Iron core of a servo motor's stator. It carries twelve coils and leads the field of an eight-pole rotor round them.

- Rotor: magnets out to a radius of 25.7 mm over 46 mm of length. A band of 0.3 mm covers them, and 0.5 mm must remain to run in.
- Housing: aluminium, bore 91 H7. The core has to stay tight in it, without a key, at up to 8 Nm and with the joint above 100 °C.
- Coils: each wound on its own tooth by a needle, 56 turns of 0.8 mm wire. The needle needs an opening of 2.4 mm. Insulation 0.25 mm thick lines the slots.
- Speed up to 5,000 rpm; 3 Nm continuous without a fan, so iron losses must stay low.
- Quantity: 20,000 a year.

Four pole pairs at 5,000 rpm give 5,000 / 60 × 4 = 333 Hz. Eddy currents would heat thick sheets at that frequency, so I stamp the core from 0.35 mm M270-35A. The stack is 46 mm long, to match the magnets, and is welded.

The bore is 53 mm, which leaves the band and the 0.5 mm of running gap. The twelve teeth are 7 mm wide. The flux of a tooth splits both ways into the yoke, so about 3.5 mm at the yoke's thinnest point is enough, and the rest of the depth goes to copper. The slots open by 2.4 mm, just what the needle needs; a wider mouth would add cogging.

After stacking, the outside is ground to 91.16 mm, +0.022. In the housing's bore that is 0.125 to 0.182 mm of interference. Aluminium outgrows steel by about 0.00105 mm per kelvin here, so the loosest pair grips up to about 140 °C.

The model, in CadQuery:

```python
"""Stator core."""

from math import cos, radians, sin, tan
import cadquery as cq

BORE = 91
CORE_L = 46
STATOR_BORE = 53
SHRINK = 0.16
TEETH = 12
TOOTH_W = 7
SHOE_R = 28.2
SLOT_R = 41.5
SLOT_MOUTH = 2.4
LINER_T = 0.25
LINER_R = 0.3
TOOTH_STEP = 360 / TEETH


def turn(point, angle):
    a = radians(angle)
    return point[0] * cos(a) - point[1] * sin(a), point[0] * sin(a) + point[1] * cos(a)


def slot_side():
    """One side of a slot that lies along X: the liner's lip, the corner behind the shoe, the corner at the yoke."""
    half, flank = radians(TOOTH_STEP / 2), TOOTH_W / 2
    lip, root = SHOE_R * tan(half) - SLOT_MOUTH / 2 / cos(half), (SLOT_R - flank * sin(half)) / cos(half)
    return [turn(p, -TOOTH_STEP / 2) for p in ((SHOE_R, lip), (SHOE_R, flank), (root, flank))]


def slot_line():
    """The outline of a slot with its mouth, which runs out into the bore."""
    side = [(SHOE_R - 3, -SLOT_MOUTH / 2)] + slot_side()
    return side + [(x, -y) for x, y in reversed(side)]


# The corners behind the shoes and at the yoke are rounded, the mouth stays sharp
slot = (
    cq.Workplane("XY")
    .polyline(slot_line())
    .close()
    .extrude(CORE_L)
    .edges("|Z")
    .filter(lambda e: abs(e.Center().y) > SLOT_MOUTH)
    .fillet(LINER_R + LINER_T)
)

core = (
    cq.Workplane("XY")
    .circle((BORE + SHRINK) / 2)
    .circle(STATOR_BORE / 2)
    .extrude(CORE_L)
)
for i in range(TEETH):
    core = core.cut(slot.rotate((0, 0, 0), (0, 0, 1), (i + 0.5) * TOOTH_STEP))

result = core
```
